A person-sized running robot needs something at the end of its right arm that looks like a gloved hand. It never grips or carries anything.

- It closes the forearm tube: 52 mm outside, 1.5 mm wall, with four 3.4 mm holes at 45 degrees, 8 mm from the end.
- Natural size for a robot 1.82 m tall, with the fingers loosely bent as in running.
- Light, since the arm swings at every step.
- No loose or moving parts; it should stand a knock when the robot falls.
- Outdoor use.
- 60 right hands a year; the left is its mirror image.

Nothing has to move, so the whole hand is one rigid piece. The free shapes of palm and fingers, at 60 a year, suit powder printing in black PA12, which needs neither mould nor supports.

The palm is a smooth loft through oval sections, hollowed to a wall of mostly 3 to 4 mm. The hollow is open at the wrist, so loose powder can be emptied out. The fingers are solid, tapering from about 19 mm thick, and each has three straight bones that curl by 12, 42 and 72 degrees. Slightly different lengths make them look natural. The hand reaches about 150 mm beyond the tube.

At the wrist a spigot, 48.6 mm across and 15 mm long, slides into the tube's 49 mm bore. Its wall is thicker than the palm's, and four 2.3 mm holes take tapping screws. A raised band, 56 mm across, forms the glove's hem just below the joint.

The part in FreeCAD (millimetres):

```python
"""Right hand."""

import math
import FreeCAD as App
import Part
from FreeCAD import Vector

TAPPING_PILOT = 2.3
ARM_TUBE_WALL = 1.5
ELBOW_TUBE = 52
FINGERS = [(-29, 0.96), (-10, 1.04), (10, 1), (28, 0.82)]  # y of each knuckle and the finger's share of the usual length; the hand is one rigid piece
FINGER_BONES = [(36, 12), (25, 42), (20, 72)]  # length and curl
PALM_ROWS = [(0, 25.5, 26), (-8, 24, 25), (-22, 21, 28), (-48, 21, 38), (-74, 17, 41), (-88, 12, 38)]
PALM_HOLLOW = [(16, 17, 17.5), (-4, 19.5, 21), (-24, 18, 25), (-48, 18, 34.5), (-76, 13, 36.5)]
CUFF = (28, -3, -9)  # the glove's hem: radius, and z of its edges
THUMB = [(-5, -18, -30), (-26, -32, -56), (-38, -33, -84), (-42, -29, -106)]


def polar(radius, degrees):
    return radius * math.cos(math.radians(degrees)), radius * math.sin(math.radians(degrees))


def loft(rows):
    """A smooth solid through ellipses, each given by its z and its half sizes along x and y."""
    wires = []
    for z, thick, wide in rows:
        ellipse = Part.Ellipse(Vector(0, wide, z), Vector(-thick, 0, z), Vector(0, 0, z))
        wires.append(Part.Wire(ellipse.toShape()))
    return Part.makeLoft(wires, True, False, False, 8)


def finger(joints, radius):
    pieces = []
    for k, (a, b) in enumerate(zip(joints, joints[1:])):
        pieces.append(Part.makeCone(radius - 0.6 * k, radius - 0.6 * k - 0.7, (b - a).Length, a, b - a))
        pieces.append(Part.makeSphere(radius - 0.6 * k - 0.2, b))
    return pieces


def make_left_hand():
    """A gloved dummy hand; the wrist lies on z = 0 and the palm faces -x."""
    spigot = ELBOW_TUBE / 2 - ARM_TUBE_WALL - 0.2
    pieces = []
    for y, share in FINGERS:
        joints = [Vector(0, y * 0.9, -66), Vector(0, y, -84 - 20 * (share - 1))]
        for length, curl in FINGER_BONES:
            along, across = polar(length * share * 0.9, curl)
            joints.append(joints[-1] - Vector(across, 0, along))
        pieces += finger(joints, 9.6)
    pieces += finger([Vector(*p) for p in THUMB], 12)
    pieces.append(Part.makeCylinder(spigot, 15))

    radius, top, bottom = CUFF
    chamfer = 1.5
    section = Part.makePolygon([
        Vector(0, 0, top),
        Vector(radius - chamfer, 0, top),
        Vector(radius, 0, top - chamfer),
        Vector(radius, 0, bottom + chamfer),
        Vector(radius - chamfer, 0, bottom),
        Vector(0, 0, bottom),
        Vector(0, 0, top),
    ])
    pieces.append(Part.Face(section).revolve(Vector(0, 0, 0), Vector(0, 0, 1), 360))

    hand = loft(PALM_ROWS)
    for piece in pieces:
        hand = hand.fuse(piece)
    hand = hand.removeSplitter()

    hand = hand.cut(loft(PALM_HOLLOW))
    for a in (45, 135, 225, 315):
        start = Vector(*polar(spigot - 9, a), 8)
        hand = hand.cut(Part.makeCylinder(TAPPING_PILOT / 2, 10, start, Vector(*polar(1, a), 0)))
    return hand


result = make_left_hand().mirror(Vector(0, 0, 0), Vector(1, 0, 0))
Part.show(result)
```
